We need a spacer that carries the robot's charging contacts out from a sheet-metal skirt to where the dock can reach them, and hides their leads. Datum: the skirt's front face, at the middle of the contacts, 154 mm above the ground.

The contact block's flat back lies 58 mm ahead of the skirt. The block is 170 wide and 72 high, hollow behind over 110 x 58, and its two 4.2 mm tapping screws, 75 mm to either side, reach 12 mm past its back. Four 4.2 mm tapping screws come through the skirt at ±60 across and ±22 up, and reach 11 mm past it.

The block's leads run back into a 44 mm hole in the skirt. A 2.5 mm sensor lead enters from the front, 30 to the left as seen from there and 43 up. A bumper rail passes 58 mm above the middle; the rubber edge on its front hangs down to 52 above, with its back 59 mm ahead of the skirt. Go no lower than 44 below the middle. The dock pushes lightly. Dry halls, 60 a year.

An open-backed box with screw bosses inside would be an easy moulding, but 60 a year don't fill a mould. I print it in PA12 and paint it white.

It is 170 wide to match the block and 58 deep to bridge the gap. It runs from 40 below the middle to 56 above, which leaves 2 mm to the bumper rail; its front stands 1 mm behind the rubber edge. Front and sides are 3 mm thick, enough for a light push.

Four 10 mm bosses run the full depth from the front wall to the skirt, so the push goes straight into the sheet. Their 3.1 mm holes are 13 deep for screws that reach 11. Two short bosses behind the front wall give the block's screws 14 mm of hole for their 12.

The front has an opening of 96 × 54 for the leads, which stays clear of the bosses and within the block's hollow. A 10 mm hole above it lets the sensor lead in.

The model, in OpenSCAD:

```openscad
// Dock box, drawn where it sits on the robot: x to the rear, z up from the ground. The brief's datum lies at (-187, 0, 154).

$fn = 96;
eps = 0.01;

BODY_BOTTOM = 114;
SKIRT_X = -187;
DOCK_X = -245;
DOCK_Y = 85;
DOCK_Z = [118, 190];

deep = SKIRT_X - DOCK_X;
middle = (DOCK_Z[0] + DOCK_Z[1]) / 2;

function corners(dx, dy, x = 0, y = 0) =
    [for (i = [-1, 1], k = [-1, 1]) [x + i * dx / 2, y + k * dy / 2]];

DOCK_SCREWS = corners(120, 44, 0, middle);
FRONT_LEAD = [30, 197];
DOCK_BLOCK_SCREWS = [for (i = [-1, 1]) [i * 75, middle]];

module rounded(w, h, r, at = [0, 0]) {
    translate(at)
        offset(r = r)
            square([w - 2 * r, h - 2 * r], center = true);
}

module slab(z0, z1) {
    translate([0, 0, z0])
        linear_extrude(height = z1 - z0)
            children();
}

module disc(d, z0, z1, places = [[0, 0]]) {
    for (p = places)
        translate([p[0], p[1], z0])
            cylinder(d = d, h = z1 - z0);
}

// its second axis is z
module dock_face() {
    translate([DOCK_X, 0, 0])
        rotate([90, 0, -90])
            children();
}

module dock_box() {
    difference() {
        union() {
            difference() {
                slab(-deep, 0)
                    rounded(2 * DOCK_Y, 96, 3, [0, BODY_BOTTOM + 48]);
                slab(-deep - eps, -3)
                    rounded(2 * DOCK_Y - 6, 90, 2, [0, BODY_BOTTOM + 48]);
            }
            disc(10, -deep, -3 + eps, DOCK_SCREWS);
            disc(10, -16, -3 + eps, DOCK_BLOCK_SCREWS);
        }
        disc(3.1, -deep - eps, 13 - deep, DOCK_SCREWS);
        disc(3.1, -14, eps, DOCK_BLOCK_SCREWS);
        slab(-3 - eps, eps)
            rounded(96, 54, 6, [0, middle]);
        disc(10, -3 - eps, eps, [[-FRONT_LEAD[0], FRONT_LEAD[1]]]);
    }
}

dock_face() dock_box();
```
